Design the upright for the rear corners of an autoclave's inner frame; one left and one right, so 800 a year.

It stands on the base's floor sheet and carries a rail made of angle. The rail's top leg has its underside 769 mm above the floor. Its hanging leg has its inner face 232 mm from the machine's centre plane.

A rocker bar for the lid's springs runs crosswise between the two uprights. It is 30 mm deep and 20 mm high, and ends 228 mm from the centre plane. A 10 mm pin sticks out of each end. The pin's axis lies 417.5 mm above the floor and 20 mm in front of the rail's rear end. The bar tilts up to 3° with the lid.

Each pin presses down with 690 N. The machine's weight adds at most 700 N per upright. The cabinet is sometimes damp.

The upright has to fit into the rail's corner and give the rocker pin a seat. Sharp-cornered equal angle (LS steel), 30 × 30 × 3 mm, does both: two flat faces to weld at the top, and a leg beside the end of the rocker bar. The 3 mm leg leaves the bar 1 mm of end clearance.

The pin hole is 20 mm from the angle's corner. The bar reaches 15 mm back from its axis and the other leg is 3 mm thick, so 2 mm remains for rocking. The hole is 10.5 mm wide and its centre sits 0.24 mm high, because the pin rests on the hole's floor.

Ordinary rolled angle won't do, for upright or rail: it has a 5 mm radius in its root. In the rail, that would keep the upright out of the corner. In the upright, it would foul the bar: tilted 3°, the bar reaches 15.5 mm back, so its rear edge lies 4 and 3.5 mm from the radius's centre. That is √(4² + 3.5²) = 5.3 mm, or 0.3 mm into the steel.

Both legs are drilled, so one piece serves left and right. That leaves 171 − 63 = 108 mm² at the holes. Even added together, weight and spring average 1,390 / 108 = 13 MPa, which S235 carries easily.

It is sawn, drilled, welded into the frame and powder coated.

The part in FreeCAD (millimetres):

```python
"""Rear upright. The angle's outer corner is the z axis; z counts from the ground, so the foot, on the floor sheet, is at 82.5."""

import FreeCAD as App
import Part
from FreeCAD import Vector

BASE_T = 2.5
DECK_T = 1.5
BASE_Z = 80
DECK_Z = 880
FLOOR_Z = BASE_Z + BASE_T
FRAME_REAR = 277
ANGLE = 30
ANGLE_T = 3
RIM_T = 22
BREAK_T = 2
RIM_Z = DECK_Z - DECK_T - BREAK_T - RIM_T
ROCKER_Y = FRAME_REAR - 20
ROCKER_Z = 500
X = Vector(1, 0, 0)
Y = Vector(0, 1, 0)


def on(way, *points):
    """Places on a face, with z pointing out of it along way."""
    return [App.Placement(Vector(*p), App.Rotation(Vector(0, 0, 1), way)) for p in points]


ROCKER_HOLES = on(-X, (0, FRAME_REAR - ROCKER_Y, ROCKER_Z + 0.24)) + on(-Y, (FRAME_REAR - ROCKER_Y, 0, ROCKER_Z + 0.24))  # the pins bear on the holes' floors


def block(x0, x1, y0, y1, z0, z1):
    return Part.makeBox(x1 - x0, y1 - y0, z1 - z0, Vector(x0, y0, z0))


def holes(d, places, deep=6):
    hole = Part.makeCylinder(d / 2, deep, Vector(0, 0, -deep))
    return [hole.transformed(place.toMatrix()) for place in places]


pivot = True

part = block(0, ANGLE, 0, ANGLE, FLOOR_Z, RIM_Z - ANGLE_T)
part = part.cut(block(ANGLE_T, ANGLE, ANGLE_T, ANGLE, FLOOR_Z, RIM_Z))
if pivot:
    for hole in holes(10.5, ROCKER_HOLES):
        part = part.cut(hole)

result = part
Part.show(result)
```
